A toothed belt drive on the front of a machine's beam needs a guard against fingers. It stands on an upright plate, 85 mm wide and 170 mm high, whose centre is the datum. The upper pulley is 70 mm across its flanges, 47 mm above the centre, and the lower one is 30 mm across, 38 mm below it and adjustable by 1.5 mm each way. Both end within 28.1 mm of the plate. Two pillars, 35 mm long with M3 threads in their ends, stand 35 mm left and right of the centre and 16 mm above it. The guard comes off for belt changes, is seen by the worker, and is needed 30 times a year.

The guard must clear the belt on all sides and come off with two screws. I fold a tray from one piece of 1.21 mm stainless sheet, which stays bright without paint where hands touch it.

The outline follows the plate, 85 x 170 mm. Inside, the large pulley's flange has 1.8 mm above it and 6.3 mm at each side. The tray's floor rests on the pillars, 35 mm from the plate, which leaves 6.9 mm in front of the pulleys.

The walls make the tray 35.9 mm deep, so their rims stop 0.3 mm short of the plate. The pillars then carry the screws' force, the rims don't rattle, and no finger gets in. Two 3.4 mm holes take M3 screws. The laser cuts the blank, four folds form it, and tumbling rounds the edges.

CAD program (OpenSCAD, mm):

```openscad
/* X belt box. The origin is the middle of its front face, 36.2 mm in front of the plate's centre; +y is up and +z points to the plate.
X_BOX_Z (the plate's centre) and X_BOX_ROW (the pillars) are heights from the beam's underside. */

$fn = 96;

SKIN = 1.21;
X_BOX = [85, 170];
X_BOX_Z = -2;
X_BOX_SCREWS = [-35, 35];
X_BOX_ROW = 14;
X_PILLAR = 35;
CLEARANCE = 3.4;  // M3
eps = 0.01;

// A U-shaped outline with its two lower corners rounded about a height of centre.
module trough(width, top, radius, centre) {
    hull() {
        for (side = [-1, 1])
            translate([side * (width / 2 - radius), centre])
                circle(r = radius);
        translate([-width / 2, centre])
            square([width, top - centre]);
    }
}

// Sheet folded square along both sides; the inside radius is one thickness.
module folded(width, depth, t, length) {
    linear_extrude(height = length, center = true)
        difference() {
            trough(width, depth, 2 * t, 2 * t);
            trough(width - 2 * t, depth + eps, t, 2 * t);
        }
}

// A sheet on z = 0 with its four edges folded up.
module pan(size, depth, t) {
    rotate([90, 0, 0])
        folded(size[0], depth, t, size[1] - 4 * t);
    rotate([90, 0, 90])
        folded(size[1], depth, t, size[0] - 4 * t);
}

// Round holes that are cut with the outline.
module pierced(xs, y, d, through) {
    for (x = xs)
        translate([x, y, -eps])
            cylinder(d = d, h = through + 2 * eps);
}

module x_belt_box() {
    difference() {
        pan(X_BOX, X_PILLAR + SKIN - 0.3, SKIN);
        pierced(X_BOX_SCREWS, X_BOX_ROW - X_BOX_Z, CLEARANCE, SKIN);
    }
}

x_belt_box();
```
